- Floor and two side walls of a dust well sunk in a polishing bench. Separate flat sheets close its front and back. 100 a year.
- Opening in the bench frame: 603 mm wide, 586 mm front to back.
- It stands on two 40 mm cross rails, 164 mm in front of its middle and 176 mm behind. The bench's 2 mm top lies 327 mm above those rails, with an opening of 595 × 578 mm.
- Each side wall carries a ledge with three M5 screws, 204 mm above the rails, at the middle and 240 mm either side of it.
- The ledges hold a floor grate and fixture, about 12 kg, pressed on with up to 50 N.
- Abrasive dust, with air drawn through at 750 m³/h. Dust must not leak into the bench.

One folded sheet gives the floor and both side walls without a seam between them, where dust would collect and leak. It is 2 mm DC01, laser-cut with its screw holes, bent up twice with a 2 mm inside radius, and powder-coated with the bench frame after welding.

Outside it measures 601 × 584 mm, which leaves 1 mm to the frame on every side. The walls are 326.5 mm high and end 0.5 mm under the bench top, so the top rests on the frame and not on the tub. The top's opening is 3 mm smaller on every side, so it covers the rim. It does not seal it: left open, the 0.5 mm gap all round would let dust into the bench. So a 3 mm bead of silicone sealant goes along the rim of all four walls before the top is screwed down; the top squeezes it flat and still rests on the frame.

Front and back stay open. Folding all four sides 326 mm high would make a box that is awkward on the press, and flat end sheets are easy to weld in.

The ledges' load is about 120 + 50 = 170 N over six screws, 28 N each, so the walls need only plain 5.5 mm holes.

The part in OpenSCAD (millimetres):

```openscad
// Well tub.

$fn = 96;
eps = 0.01;

M5_CLEARANCE = 5.5;

BENCH_TOP = 814;
SKIN = 2;
RAIL_H = 40;
FRAME_TOP = BENCH_TOP - SKIN;
MID_RAIL_Z = 465;
TUB_FLOOR = MID_RAIL_Z + RAIL_H / 2;
TUB_DEPTH = FRAME_TOP - TUB_FLOOR - 0.5;  // a bead of sealant on the rim fills the gap under the bench's top
WELL_W = 601;
WELL_L = 584;
LEDGE_Z = 654;
LEDGE_BOLTS = [-240, 0, 240];
LEDGE_BOLT_RISE = 35;  // bolts above LEDGE_Z

// A trough's section, open at the top, with bends of radius r about the given centres.
module trough(x, z, r, top) {
    hull() {
        for (side = [-1, 1])
            translate([side * x, z]) circle(r);
        translate([-x - r, z]) square([2 * (x + r), top - z]);
    }
}

// A sheet with its underside on z = 0 and flanges bent up; the inside radius is one thickness.
module fold(w, l, t, height) {
    bend = 2 * t;
    edge = w / 2 - bend;
    rotate([90, 0, 0])
        linear_extrude(l, center = true)
            difference() {
                trough(edge, bend, bend, height);
                trough(edge, bend, t, height + eps);
            }
}

// Clearance holes for the ledges' bolts, through both flanges.
module ledge_holes() {
    for (side = [-1, 1], y = LEDGE_BOLTS)
        translate([side * (WELL_W - SKIN) / 2, y, LEDGE_Z - TUB_FLOOR + LEDGE_BOLT_RISE])
            rotate([0, 90, 0])
                cylinder(d = M5_CLEARANCE, h = SKIN + 2 * eps, center = true);
}

difference() {
    fold(WELL_W, WELL_L, SKIN, TUB_DEPTH);
    ledge_holes();
}
```
